Thirty-one of these, and a closing sheet, make the 16 mm stator of a two-phase stepper with 200 steps a turn. That is 62,000 a year, and the die also serves the maker's other 42 mm steppers. All positions are from the shaft's axis.

Inside runs a rotor of 24.88 with 50 teeth, at a gap of 0.06 and up to 1,800 rpm. End caps centre in the same bore with spigots of 24.98. Outside, the sheet matches a 42 square frame, with four M3 tie screws on a 31 square.

There are eight coils, four a phase, each with a section of 2.6 beside its pole and 2.2 along it. Insulation with its play takes 1.1 on every wall. The winding needle must reach between neighbouring poles. The sheets have to hold together as one pack before winding, without adding height.

The flux alternates at 30 turns/s x 50 teeth = 1,500 Hz, so the iron must be thin and insulated: 0.5 mm M400-50A with its coat. A progressive die punches, blanks and stacks it, which pays because the other steppers share it.

Each of the eight poles has six teeth at the rotor's 7.2 degree pitch. Poles stand 45 degrees apart, or 6.25 pitches, so each is a quarter pitch off the last, which makes the 200 steps. The poles are 3.6 wide, with about 1.1 of iron behind the tooth gaps. The slots run from 14.1 to 18.5, measured from the axis to the flats, the coil's 2.2 plus insulation twice, and leave 2.5 of yoke at the sides.

Eight half-sheared pegs, 1.5 across and 0.25 high, press into the next sheet's pits. They sit near the corners beside the tie holes, away from the poles. The bore is honed to 25 in the finished pack. Punched at that size, it would leave nothing to hone, and honing it anyway would widen the 0.06 gap. So the die punches it at 24.9, in the closing sheet too, which leaves 0.05 a side to hone. The tooth gaps keep their place, and are 0.6 deep once the bore is honed.

CAD program (CadQuery, mm):

```python
"""Stator sheet."""

from math import cos, radians, sin
import cadquery as cq

MOTOR_W = 42
MOTOR_HOLES = 31
SHEET_T = 0.5
STATOR_D = 50
STATOR_FACET = 0.7
STATOR_BORE, POLES, POLE_TEETH, POLE_W, SHOE_BACK, YOKE = 25, 8, 6, 3.6, 14.1, 18.5
SLOT_MOUTH, TOOTH_GAP, TOOTH_DEPTH, TIE_HOLE = 1.4, 0.9, 0.6, 3.2
ROTOR_TEETH = 50
HONE_STOCK = 0.05  # a side; the finished pack is honed to STATOR_BORE
INTERLOCK_D, INTERLOCK_H, INTERLOCK_GRIP = 1.5, 0.25, 0.02  # half-sheared pegs that lock the sheets into packs
STATOR_LOCK_R = 21.7
STATOR_LOCK_ANGLE = 12


def polar(r, angle):
    return r * cos(radians(angle)), r * sin(radians(angle))


def corners(x, y):
    return [(a * x / 2, b * y / 2) for a, b in ((-1, -1), (1, -1), (1, 1), (-1, 1))]


MOTOR_SPOTS = corners(MOTOR_HOLES, MOTOR_HOLES)
STATOR_LOCK_SPOTS = [spot for s in (-1, 1) for spot in corners(*polar(2 * STATOR_LOCK_R, 45 + s * STATOR_LOCK_ANGLE))]


def winding_slots():
    """The eight slots between the poles."""
    ring = (
        cq.Workplane("XY")
        .polygon(POLES, 2 * YOKE, circumscribed=True)
        .polygon(POLES, 2 * SHOE_BACK, circumscribed=True)
        .extrude(SHEET_T)
    )
    poles = cq.Workplane("XY").polarArray(YOKE, 0, 360, POLES).rect(YOKE, POLE_W).extrude(SHEET_T)
    return ring.cut(poles)


def toothed_bore(stock=0):
    """The stator's bore, with the gaps between its teeth and the mouths of its slots."""
    step = 360 / ROTOR_TEETH
    bore = cq.Workplane("XY").circle(STATOR_BORE / 2 - stock).extrude(SHEET_T)
    for n in range(POLE_TEETH - 1):
        angle = step * (1 - POLE_TEETH / 2 + n)
        bore = bore.union(
            cq.Workplane("XY")
            .polarArray(STATOR_BORE / 2, angle, 360, POLES)
            .rect(2 * TOOTH_DEPTH, TOOTH_GAP)
            .extrude(SHEET_T)
        )
    mouths = (
        cq.Workplane("XY")
        .polarArray(SHOE_BACK, 180 / POLES, 360, POLES)
        .rect(5, SLOT_MOUTH)
        .extrude(SHEET_T)
    )
    return bore.union(mouths)


spots = STATOR_LOCK_SPOTS

sheet = (
    cq.Workplane("XY")
    .rect(MOTOR_W, MOTOR_W)
    .extrude(SHEET_T)
    .intersect(cq.Workplane("XY").circle(STATOR_D / 2).extrude(SHEET_T))
    .edges("|Z")
    .chamfer(STATOR_FACET)
    .cut(toothed_bore(HONE_STOCK))
    .cut(winding_slots())
    .cut(cq.Workplane("XY").pushPoints(MOTOR_SPOTS).circle(TIE_HOLE / 2).extrude(SHEET_T))
)

recesses = cq.Workplane("XY").pushPoints(spots).circle((INTERLOCK_D - INTERLOCK_GRIP) / 2).extrude(INTERLOCK_H)
pegs = (
    cq.Workplane("XY", origin=(0, 0, SHEET_T))
    .pushPoints(spots)
    .circle(INTERLOCK_D / 2)
    .extrude(INTERLOCK_H)
)

result = sheet.cut(recesses).union(pegs)
```
